When a multirotor lands hard, each leg tries to twist the thin lower plate it hangs from. This part stands above the leg, between the two frame plates, and carries that moment to the upper one.

Datum: the lower plate's top face, x outward.
- The leg's four M3 screws come up at x = -8 and +5, y = ±10.5, and rise 8.5 mm above the plate. Their lock nuts are 4 mm high.
- The upper plate's underside is at z = 40. It is 1.6 mm thick, with an 8.3 mm hole at x = -7, y = 0. At one of the four places the foot of a sheet-metal hoop lies on this plate, over the hole.
- At two of the four places an arm's root fills the space beyond x = 4, above z = 33.
- At one place the camera's bracket, 2 mm thick, lies on the lower plate beside the foot, from y = -14.8 outward.

The landing load is 360 N, horizontal and inward, at the upper hole. Leads run past on both sides, so keep it slim. Four per craft, 400 a year, dry surroundings.

The post is a short cantilever: held at the foot, pushed sideways at the top. I sinter it in PA12, lying on its inner edge, x = -14 down, so that the layers run along the web and also from the web out to the screws. With the web laid flat, the foot would be bent across its layers, where it is weaker. That needs no tooling for 400 a year.

The foot is 28 × 28 × 3.5 mm. With a 4 mm nut on top, the screws still show 1 mm of thread. From it a 5 mm web narrows from 26 mm to 8 mm wide, following the moment. The web's worst section is near z = 25: 360 × 15.5 / 198 = 28 MPa, against about 48 for the material. The web leans inward with the hole and so passes the arm's root.

The foot works harder than the web. The post presses the upper plate inward, the plate pushes back, and 360 × 40.5 = 14,600 N·mm tips the foot on its outer edge. At each inner screw the web then lifts the foot with about 284 N. Beside the web's fillet this bends a strip some 12.5 mm wide and 3.5 mm thick. The screw is 6 mm away, but the foot's edge, 3.5 mm beyond it, bears on the lower plate with about 204 N. That raises the screw's pull to 488 N and leaves 284 × 6 - 204 × 3.5 = 990 N·mm beside the fillet: 990 / 25.5 = 39 MPa.

At the top an 11 mm head bears under the plate, and an 8 mm pin enters the hole by 1.5 mm, staying below the upper face. With its 0.4 mm chamfer, the pin bears on 1.1 mm of height at 41 MPa. That is the tightest spot, with the foot close behind; both are to be watched in drop tests.

CAD program (FreeCAD, mm):

```python
"""Leg post. It stands on the lower plate, on the leg's four screws; its pin goes into the upper plate."""

import FreeCAD as App
import Part
from FreeCAD import Vector

SIDES = (1, -1)
POST_H = 40
M3_CLEAR = 3.4
LEG_BLEND = 2
LEG_HOLES = [(x, s * 10.5) for x in (-8, 5) for s in SIDES]
BRACE_FOOT, BRACE_FOOT_T, BRACE_WEB_T, BRACE_HEAD_D, BRACE_HEAD_H, BRACE_X = (28, 28), 3.5, 5, 11, 8, -7
BRACE_PIN_D = 8
BRACE_PIN_H = 1.5
EDGE_BREAK = 0.4


def leg_flange(size, thickness):
    length, width = size
    flange = Part.makeBox(length, width, thickness, Vector(-length / 2, -width / 2, 0))
    corners = [e for e in flange.Edges if abs(e.CenterOfMass.z - thickness / 2) < 1e-4]
    flange = flange.makeFillet(3, corners)
    holes = [Part.makeCylinder(M3_CLEAR / 2, thickness + 2, Vector(x, y, -1)) for x, y in LEG_HOLES]
    return flange.cut(holes)


def profile_face(points, y=0):
    """A face parallel to the XZ plane, from (x, z) corners."""
    corners = [Vector(x, y, z) for x, z in points]
    return Part.Face(Part.makePolygon(corners + corners[:1]))


def lathe(*profile):
    """A solid of revolution about z, from (radius, height) corners."""
    return profile_face(profile).revolve(Vector(0, 0, 0), Vector(0, 0, 1), 360)


half, pin, head = BRACE_FOOT[0] / 2 - 1, BRACE_PIN_D / 2, BRACE_HEAD_D / 2

web = profile_face(
    [(-half, BRACE_FOOT_T), (half, BRACE_FOOT_T), (BRACE_X + pin, POST_H), (BRACE_X - pin, POST_H)],
    -BRACE_WEB_T / 2,
).extrude(Vector(0, BRACE_WEB_T, 0))
post = leg_flange(BRACE_FOOT, BRACE_FOOT_T).fuse(web).removeSplitter()

web_foot = [
    e for e in post.Edges
    if abs(e.CenterOfMass.z - BRACE_FOOT_T) < 1e-4 and abs(abs(e.CenterOfMass.y) - BRACE_WEB_T / 2) < 1e-4
]
post = post.makeFillet(LEG_BLEND, web_foot)

post_head = lathe(
    (0, -BRACE_HEAD_H),
    (BRACE_WEB_T / 2 - 0.5, -BRACE_HEAD_H),
    (head, -2),
    (head, 0),
    (pin, 0),
    (pin, BRACE_PIN_H - EDGE_BREAK),
    (pin - EDGE_BREAK, BRACE_PIN_H),
    (0, BRACE_PIN_H),
)
post_head.translate(Vector(BRACE_X, 0, POST_H))

result = post.fuse(post_head).removeSplitter()
Part.show(result)
```
